Background: a drone's folding arm is locked by a sliding steel bolt, which a captive screw drives. The part wanted guides the bolt and takes the screw's thrust.

Datum: outer face of the aluminium lug it sits in; positive outward.
- Lug: M14 x 1.5 thread right through, 9.8 mm deep.
- Bolt: 7.97 mm across, 15 mm long. Its back moves from +5 mm (open) to −2 mm (locked).
- A 2 mm ball, half sunk in the bolt 2 mm from its back, must stop it turning.
- Screw: collar 7.8 mm across from +5 to +6.5 mm, then a 6 mm journal outward.
- Knob: turns over this part; hollow 14.5 mm across, rim at +1.5 mm, floor at +8.2 mm.
- Loads at full thrust: 1.54 kN sideways on the bolt, 5.1 mm beyond the lug's inner face; 0.75 kN outward from the screw.
- Greased for life; must be replaceable when worn.
- 1,200 a year.

A hard steel bolt sliding under side load wants phosphor bronze, and a threaded guide can be replaced.

The 8 mm bore gives the bolt 0.03 mm of play and runs to +6.5 mm. There it steps to 6.1 mm, and that step is the screw's thrust bearing. The locked bolt has about 7.5 mm of cylinder in the guide: 1,540 / (8 × 7.5) = 26 MPa on average. The load acts outside the guide, so its mouth sees about 26 × (1 + 6 × 8.9 / 7.5) = 210 MPa, to be tested.

The M14 thread ends in a relief under a 17 x 1 mm flange, which seats on the lug and stays 0.5 mm below the knob's rim. Above it, a 12 mm hexagon takes the spanner. Its corners measure 13.9 mm, inside the knob's hollow, and it ends 0.2 mm below the knob's floor.

The ball runs in a 2.1 mm keyway centred on the bore's edge. It is drilled in the solid, before the bore, so the drill doesn't wander.

CAD program (build123d, mm):

```python
"""Lock insert. The bolt's guide, whose top is the lock screw's thrust bearing. It is packed with grease and screwed into the lug with threadlocker"""

from typing import NamedTuple
from build123d import *

BASE = (Align.CENTER, Align.CENTER, Align.MIN)
UP = (0, 0, 1)
PITCH = {3: 0.5, 4: 0.7, 5: 0.8, 6: 1, 8: 1.25, 10: 1.5, 14: 1.5}  # M14 is fine


class Bore(NamedTuple):
    """A hole that enters at `at` and runs along `along`. A blind one ends in the drill's point; `lead` is a chamfer at its mouth."""

    at: tuple
    along: tuple
    d: float
    depth: float
    tap: bool = False
    blind: bool = False
    ream: bool = False
    lead: float = 0


LUG_Y = 32
GAP_HIGH = 22.2
GUIDE_D = 8
BOLT_L = 15
KEY_BALL = 2
KEY_PLAY = 0.1
KEY_Z = 13
CONE_Y = 15
LOCK_M = 4
LOCK_TURNS = 10
LOCK_TRAVEL, LOCK_END_PLAY = LOCK_TURNS * PITCH[LOCK_M], 0.2
LOCK_COLLAR_T = 1.5
JOURNAL_D = 6
JOURNAL_PLAY = 0.1
JOURNAL_L = 1.5
LOCK_INSERT_M, LOCK_INSERT_RELIEF, LOCK_FLANGE_D, LOCK_FLANGE_T, LOCK_HEX = 14, (11.8, 2.65), 17, 1, 12
GUIDE_LOW, BOLT_BACK = GAP_HIGH - LUG_Y, CONE_Y + BOLT_L + LOCK_TRAVEL - LUG_Y  # from the lug's face; the undone bolt stops at the screw's collar
GUIDE_TOP = BOLT_BACK + LOCK_COLLAR_T
LOCK_INSERT_TOP = GUIDE_TOP + JOURNAL_L
KEYWAY_TOP = BOLT_BACK - BOLT_L + KEY_Z + KEY_BALL / 2 + LOCK_END_PLAY


def aim(at, way):
    """The place at `at` whose z points along `way`."""
    return Plane(at, z_dir=way).location


def drill(*bores):
    """Cuts the holes in the part that is being built. A blind thread's core hole goes three pitches further."""
    for b in bores:
        with Locations(aim(b.at, b.along)):
            Cylinder(b.d / 2, b.depth, align=BASE, mode=Mode.SUBTRACT)
            if b.lead:
                Cone(b.d / 2 + b.lead, b.d / 2, b.lead, align=BASE, mode=Mode.SUBTRACT)
            if b.blind:
                d, depth = (b.d - PITCH[b.d], b.depth + 3 * PITCH[b.d]) if b.tap else (b.d, b.depth)
                Cylinder(d / 2, depth, align=BASE, mode=Mode.SUBTRACT)
                with Locations((0, 0, depth)):
                    Cone(d / 2, 0, 0.3 * d, align=BASE, mode=Mode.SUBTRACT)


def turned(points):
    """The half section through (radius, z) points, to be revolved about z."""
    with BuildSketch(Plane.XZ) as half:
        Polygon(*points, align=None)
    return half.sketch


def lock_insert_outline():
    """From the thread's tip, past its relief, to the flange's top; z = 0 is the lug's face."""
    r, f, (neck, relief) = LOCK_INSERT_M / 2, LOCK_FLANGE_D / 2, LOCK_INSERT_RELIEF
    return [(neck / 2, GUIDE_LOW), (r, GUIDE_LOW + r - neck / 2), (r, -relief), (neck / 2, -relief), (neck / 2, 0), (f, 0), (f, LOCK_FLANGE_T)]


def lock_hexagon():
    with BuildSketch() as plan:
        RegularPolygon(LOCK_HEX / 2, 6, major_radius=False)
    return plan.sketch


def keyway(low):
    return Bore((GUIDE_D / 2, 0, low), UP, KEY_BALL + KEY_PLAY, KEYWAY_TOP - low, blind=True)


with BuildPart() as insert:
    revolve(turned([(0, GUIDE_LOW), *lock_insert_outline(), (0, LOCK_FLANGE_T)]), Axis.Z)
    extrude(lock_hexagon(), LOCK_INSERT_TOP)
    drill(keyway(GUIDE_LOW), Bore((0, 0, GUIDE_LOW), UP, GUIDE_D, GUIDE_TOP - GUIDE_LOW), Bore((0, 0, GUIDE_TOP), UP, JOURNAL_D + JOURNAL_PLAY, JOURNAL_L))

result = insert.part
```
